We need 100,000 covers a year to close the drive of a walking toy, hold its motor and axle in place, and keep fingers out of the gear. Heights are from the floor and depths from the backbone's front face: the motor, 20 mm wide, spans heights 24 to 49 and its flat back lies at depth 17; a 19 mm gear, 8.6 mm long over its hub, turns on a 2.5 mm axle at height 14, depth 21. Two walls, 4.5 to 6.3 mm from the midline, carry the axle and taper from 14 mm wide at depth 9.5 to 5 mm at the axle; 5 mm pegs at (±15, 39) and (±10.3, 7.5) end at depth 8.1 and take 2.3 x 6 mm screws, and nothing may pass depth 34, because the toy also walks lying down.

Two bodies of different depth have to be covered, so the shape is a tall hood over the gear running into a low saddle over the motor. It is one ABS moulding with 1.4 mm walls, parted on its rim, and transparent so the gear shows.

The hood ends at depth 32.5, its inside 0.6 mm behind the gear's tips. Inside it is 9.6 mm wide at the rim and 9.2 at the axle, which leaves the hub about 0.3 mm each side. Arches in its sides close round the tapered walls and trap the axle from behind. The saddle lies 0.1 mm off the motor's back.

Four lugs slip over the pegs with 0.3 mm of play, so the pegs locate the cover and the screws only hold it. Each has 1.4 mm under the screw head, which leaves 4.6 mm of thread, two diameters. A 2 mm hole admits grease to the gear, and an 8 mm window cools the motor.

The model, in FreeCAD:

```python
"""Drive cover. x runs across from the midline, y up from the floor, z back from the backbone's front face."""

import math

import FreeCAD as App
import Part
from FreeCAD import Vector

AXLE_Z = 14
DRAFT = 1
PLAY, FIT = 0.1, 0.3  # one moulding tolerance, and the play on the diameter of pegs and seats
ROOT_R = 0.4
CLEAR_D = 2.5
HEAD_BORE_D = 4.8
MODULE = 0.5
GEAR_TEETH = 36
WORM_PITCH_D = 5
CENTRES = (MODULE * GEAR_TEETH + WORM_PITCH_D) / 2
AXLE_D = 2.5
AXLE_SEAT_D = AXLE_D + 0.25
MOTOR_D = 20
MOTOR_FLATS = 15
MOTOR_Z = 24  # its front face
PLATE_T, WALL = 2, 1.4
MOTOR_BACK = PLATE_T + MOTOR_FLATS / 2  # the motor's axis, and the cover's rim
AXLE_BACK = MOTOR_BACK + CENTRES
SEAT_BACK = AXLE_BACK + (AXLE_SEAT_D - AXLE_D) / 2
POCKET_HALF = MOTOR_D / 2 + 0.15
SADDLE_HALF = POCKET_HALF + WALL
SADDLE_FOOT, SADDLE_TOP = MOTOR_Z - PLAY - WALL, 44
GABLE_FOOT_W = 14
GABLE_TOP_W = 5
HOOD_HALF, HOOD_FOOT, HOOD_TOP, HOOD_BACK, HOOD_R = 6.2, 2.5, 27.5, 32.5, 10
COVER_WINDOW_Z, COVER_WINDOW, GREASE_Z = 36, 8, 17
LUG_D, LUG_H, COVER_PEG_D, COVER_PEG_TOP = 7.6, 2, 5, 8.1
UPPER_LUG, LOWER_LUG = (15, 39), (10.3, 7.5)
COVER_SCREWS = [(side * y, z) for y, z in (UPPER_LUG, LOWER_LUG) for side in (-1, 1)]


def posts(spots, d, z0, z1):
    """Round bosses, d across at z0; they narrow by the draft."""
    h = abs(z1 - z0)
    r1 = d / 2 - h * math.tan(math.radians(DRAFT))
    return [Part.makeCone(d / 2, r1, h, Vector(x, y, z0), Vector(0, 0, z1 - z0)) for x, y in spots]


def block(x0, x1, y0, y1, z0, z1):
    """A wall or rib over the span (x0, x1, y0, y1) at z0; it narrows by the draft up to z1."""
    t = (z1 - z0) * math.tan(math.radians(DRAFT))
    # a wedge tapers along y, so it is turned up to z
    wedge = Part.makeWedge(x0, z0, -y1, -y1 + t, x0 + t, x1, z1, -y0, -y0 - t, x1 - t)
    wedge.rotate(Vector(0, 0, 0), Vector(1, 0, 0), 90)
    return wedge


def prism(points, reach):
    """A polygon, extruded by the vector reach to both sides."""
    profile = Part.Face(Part.makePolygon([*points, points[0]]))
    return profile.translated(reach * -1).extrude(reach * 2)


def pair_of_spans(x0, x1, y0, y1):
    return [(-x1, -x0, y0, y1), (x0, x1, y0, y1)]


def symmetric(half):
    """The closed outline, in x and z, of which the right half is given."""
    return [Vector(x, 0, z) for x, z in half] + [Vector(-x, 0, z) for x, z in reversed(half)]


def gable(play):
    """The outline, in height and depth, of the walls that carry the axle beside the gear."""
    return [Vector(0, AXLE_Z - GABLE_FOOT_W / 2 - play, MOTOR_BACK),
            Vector(0, AXLE_Z - GABLE_TOP_W / 2 - play, SEAT_BACK),
            Vector(0, AXLE_Z + GABLE_TOP_W / 2 + play, SEAT_BACK),
            Vector(0, AXLE_Z + GABLE_FOOT_W / 2 + play, MOTOR_BACK)]


def hood(wall=0.0):
    """The body of the cover's arch over the gear; with a wall, the room inside it."""
    body = prism([Vector(0, HOOD_FOOT + wall, MOTOR_BACK), Vector(0, HOOD_TOP - wall, MOTOR_BACK),
                  Vector(0, HOOD_TOP - wall - 0.3, HOOD_BACK - wall),
                  Vector(0, HOOD_FOOT + wall + 0.3, HOOD_BACK - wall)], Vector(HOOD_HALF + 1, 0, 0))
    body = body.makeFillet(HOOD_R - wall, [e for e in body.Edges
                                           if e.BoundBox.XLength > 1 and e.CenterOfMass.z > MOTOR_BACK + 0.1])
    body = body.common(block(wall - HOOD_HALF, HOOD_HALF - wall, 0, 2 * HOOD_TOP, MOTOR_BACK, HOOD_BACK + 1))
    body = body.removeSplitter()
    sides = sorted(body.Faces, key=lambda f: f.CenterOfMass.x)
    edges = [e for side in (sides[0], sides[-1]) for e in side.Edges if e.CenterOfMass.z > MOTOR_BACK + 0.1]
    return body.makeFillet(ROOT_R if wall else 1, edges)


def saddle(wall=0.0):
    """The body of the cover's saddle over the motor; with a wall, the room inside it, open at the top."""
    half, back = SADDLE_HALF - wall, MOTOR_BACK + MOTOR_FLATS / 2 + PLAY + WALL - wall
    body = block(-half, half, SADDLE_FOOT + wall, SADDLE_TOP + 40 * wall, MOTOR_BACK, back)
    outline = symmetric([(half + 1, 0), (half + 1, back - 6.5 + wall * 0.65), (half - 3.9 + wall * 0.5, back)])
    return body.common(prism(outline, Vector(0, 120, 0)))


def arch():
    """The opening in the hood's sides, which closes on the spine's gables and the axle."""
    reach = HOOD_HALF + PLAY  # past the hood's sides, short of the lugs
    seat = Part.makeCylinder(AXLE_SEAT_D / 2, 2 * reach, Vector(-reach, AXLE_Z, SEAT_BACK), Vector(1, 0, 0))
    return prism(gable(2 * PLAY), Vector(reach, 0, 0)).fuse(seat)


top = MOTOR_BACK + LUG_H

# brace the lower lugs against the hood
wings = block(-LOWER_LUG[0], LOWER_LUG[0], HOOD_FOOT, HOOD_FOOT + WALL, MOTOR_BACK, MOTOR_BACK + 9)
wings = wings.common(prism(symmetric([(LOWER_LUG[0], MOTOR_BACK), (LOWER_LUG[0] - 0.2, top),
                                      (HOOD_HALF - 1, MOTOR_BACK + 9)]), Vector(0, 10, 0)))

cover = hood().fuse([saddle(), wings]).removeSplitter()
webs = [block(*span, MOTOR_BACK, top)
        for span in pair_of_spans(HOOD_HALF - 1, LOWER_LUG[0], HOOD_FOOT, AXLE_Z - GABLE_FOOT_W / 2 - FIT)]
cover = cover.fuse(webs).removeSplitter()
cover = cover.fuse(posts(COVER_SCREWS, LUG_D, MOTOR_BACK, top)).removeSplitter()
cover = cover.fuse(posts(COVER_SCREWS, LUG_D, MOTOR_BACK, PLATE_T + 2 * PLAY)).removeSplitter()
for room in (hood(WALL), saddle(WALL), arch()):
    cover = cover.cut(room)
cover = cover.cut(posts(COVER_SCREWS, COVER_PEG_D + FIT, PLATE_T, COVER_PEG_TOP))
cover = cover.cut(posts(COVER_SCREWS, HEAD_BORE_D + PLAY, top, MOTOR_BACK))
cover = cover.cut([Part.makeCylinder(CLEAR_D / 2, top - PLATE_T, Vector(x, y, PLATE_T)) for x, y in COVER_SCREWS])
cover = cover.cut(Part.makeCylinder(1, 4, Vector(0, GREASE_Z, HOOD_BACK - 3)))  # grease hole

# the motor's cooling window
window = Part.makeBox(COVER_WINDOW, COVER_WINDOW, MOTOR_FLATS,
                      Vector(-COVER_WINDOW / 2, COVER_WINDOW_Z - COVER_WINDOW / 2, MOTOR_BACK))
window = window.makeFillet(1, [e for e in window.Edges if e.BoundBox.ZLength > 1])
cover = cover.cut(window)

result = cover.removeSplitter()
Part.show(result)
```
